Installers punching wires into a six-port patch panel module need the T568A and T568B colours in view beside the terminals. The place for them is a flat ABS surface between two terminal rows, 14.3 mm wide between the rows' openings and 107.7 mm long, with a notch 0.85 mm deep in each end; the outermost terminals stand 44.5 mm either side of the middle. Wires and a punch-down tool brush past, cabinets reach 60 °C, and 400,000 are needed a year.

The print has to line up with the terminals on both sides, so the label should span the whole row: 92 mm long, it reaches 46 mm either side of the middle, just past the last terminal at 44.5 mm. It also stays clear of the notched ends.

At 10 mm wide it leaves about 2 mm to each opening, which allows for placing by hand and keeps its edges away from the wires.

I use self-adhesive PET film, 0.2 mm thick, which stands handling better than paper. A steel-rule die cuts it, with corners of 1.5 mm radius so that a passing wire is less likely to lift them.

The model, in FreeCAD:

```python
"""Wiring label."""

import FreeCAD as App
import Part
from FreeCAD import Vector

LABEL, LABEL_R = (92, 10, 0.2), 1.5

length, width, thickness = LABEL
label = Part.makeBox(length, thickness, width, Vector(-length / 2, 0, -width / 2))

# round the four corners
corners = [
    e for e in label.Edges
    if abs(e.Vertexes[0].Y - e.Vertexes[1].Y) > thickness / 2
]
result = label.makeFillet(LABEL_R, corners)

Part.show(result)
```
